Plug-in cards of up to 4 kg slide into a rack switch on the edges of their steel trays. A guide on the wall at each side carries them. Each switch needs ten, so 20,000 a year.

What the guide meets, measured from the wall's face and the tray's underside:

- The wall is 1.2 mm steel and may be pierced where needed. Behind it, 4 mm is free, but only 1.8 mm at the tips of the case's screws, which lie behind the lowest guide on the left, and nothing behind the front 13 mm of each guide, where a post stands against the wall.
- The tray is 1.2 mm thick and 345 mm long; its edge runs 5 mm from the wall.
- Free room: 10 mm from the wall, 6 mm above the tray's underside and 3.4 mm below it, 325 mm long.
- A card offered up 1 mm too high, too low or to one side must still find its way in.
- Load: half a card, 20 N.
- Fitting must need no tools or loose fasteners.
- The plastic must be flame-retardant; air up to 60 °C.

At 20,000 a year a mould pays, and it can form groove, lead-in and fastening in one piece. I choose flame-retardant polycarbonate, which stays stiff at 60 °C.

The bar is 320 mm long and stands 8.5 mm off the wall. Its groove is 1.7 mm high for the 1.2 mm tray and 3.8 mm deep, so the tray's edge lies 3.5 mm inside with 0.3 mm to spare. Over the last 10 mm at each end the groove flares to 4.6 mm and its floor falls back by 1.5 mm. That accepts a tray 1.7 mm too high or low. Both ends are alike, so the guide fits either side.

Six pairs of hooks snap through the wall, with barbs of 0.45 mm. They reach 1.55 mm behind it, so they stay clear of the screw tips. The outermost start 22 mm from the bar's ends, so they clear the post too. A channel in the bar's back frees them to bend. Beside the hooks the bar is only 5.2 mm high instead of 6.4 mm, so the mould can reach under the barbs without slides. The sides have 1° of draft.

The model, in FreeCAD:

```python
"""Card guide; z = 0 is the middle of the tray's thickness, 0.6 mm above its underside. Grooved bar whose hooks snap into a wall at x = 0; its lips are thinner only where the mould reaches under the barbs."""

import math

import FreeCAD as App
import Part
from FreeCAD import Vector

T = 1.21
GUIDE_L = 320
GUIDE_H = 6.4
GUIDE_W = 8.5
GROOVE = 1.7
GROOVE_DEPTH = 3.8
MOUTH_L, MOUTH_H, MOUTH_RAMP, NOSE_H = 10, 4.6, 1.5, 7.2  # the groove's ends flare up, down and sideways
HOOK_Y, HOOK_L, HOOK_H, HOOK_T, BARB, CATCH = (-134, -120, -50, 50, 120, 134), 8, 5.2, 1.2, 0.45, -T - 0.25


def drafted_block(length, height, depth):
    """A block centred on the x axis, narrowing by 1 degree a side from x = 0 to its depth."""
    y, z, inset = length / 2, height / 2, depth * math.tan(math.radians(1))
    block = Part.makeWedge(-y, 0, -z, inset - z, inset - y, y, depth, z, z - inset, y - inset)
    block.Placement = App.Placement(Vector(0, 0, 0), App.Rotation(Vector(0, 0, 1), -90))
    return block


def bar(start, stop, height):
    """A drafted length of the guide, between two places along y."""
    block = drafted_block(stop - start, height, GUIDE_W)
    block.translate(Vector(0, (start + stop) / 2, 0))
    return block


def guide_channel():
    """The hollow in a card guide's back, which frees its hooks."""
    return drafted_block(GUIDE_L - MOUTH_L - 2, HOOK_H - 2 * HOOK_T, 3)


def profile(points, y):
    """A closed outline through (x, z) points, at a place along y."""
    corners = [Vector(x, y, z) for x, z in points]
    return Part.makePolygon(corners + corners[:1])


def groove_section(y, height, x):
    """The groove's outline at a place along y, with its floor at x."""
    return profile(
        [(x, -height / 2), (GUIDE_W, -height / 2 - 0.06), (GUIDE_W, height / 2 + 0.06), (x, height / 2)], y
    )


foot, end, floor = HOOK_H / 2, GUIDE_L / 2, GUIDE_W - GROOVE_DEPTH
edges = [-end, *[y + s * HOOK_L / 2 for y in HOOK_Y for s in (-1, 1)], end]

body = bar(1 - end, end - 1, HOOK_H)
for a, b in zip(edges[::2], edges[1::2]):
    body = body.fuse(bar(a, b, NOSE_H if end in (-a, b) else GUIDE_H))
body = body.cut(guide_channel())

groove = Part.Face(groove_section(MOUTH_L - end, GROOVE, floor))
body = body.cut(groove.extrude(Vector(0, GUIDE_L - 2 * MOUTH_L, 0)))
for s in (-1, 1):
    sections = [
        groove_section(s * y, height, x)
        for y, height, x in ((end - MOUTH_L, GROOVE, floor), (end, MOUTH_H, floor - MOUTH_RAMP))
    ]
    body = body.cut(Part.makeLoft(sections, True, True))

hook = [(0, foot - HOOK_T), (0, foot), (CATCH, foot), (CATCH, foot + BARB), (CATCH - 0.3, foot + BARB),
        (CATCH - 1.3, foot - 0.3), (CATCH - 1.3, foot - HOOK_T + 0.1)]
for y in HOOK_Y:
    for s in (-1, 1):
        outline = profile([(x, s * z) for x, z in hook], y - HOOK_L / 2)
        body = body.fuse(Part.Face(outline).extrude(Vector(0, HOOK_L, 0)))

result = body.removeSplitter()
Part.show(result)
```
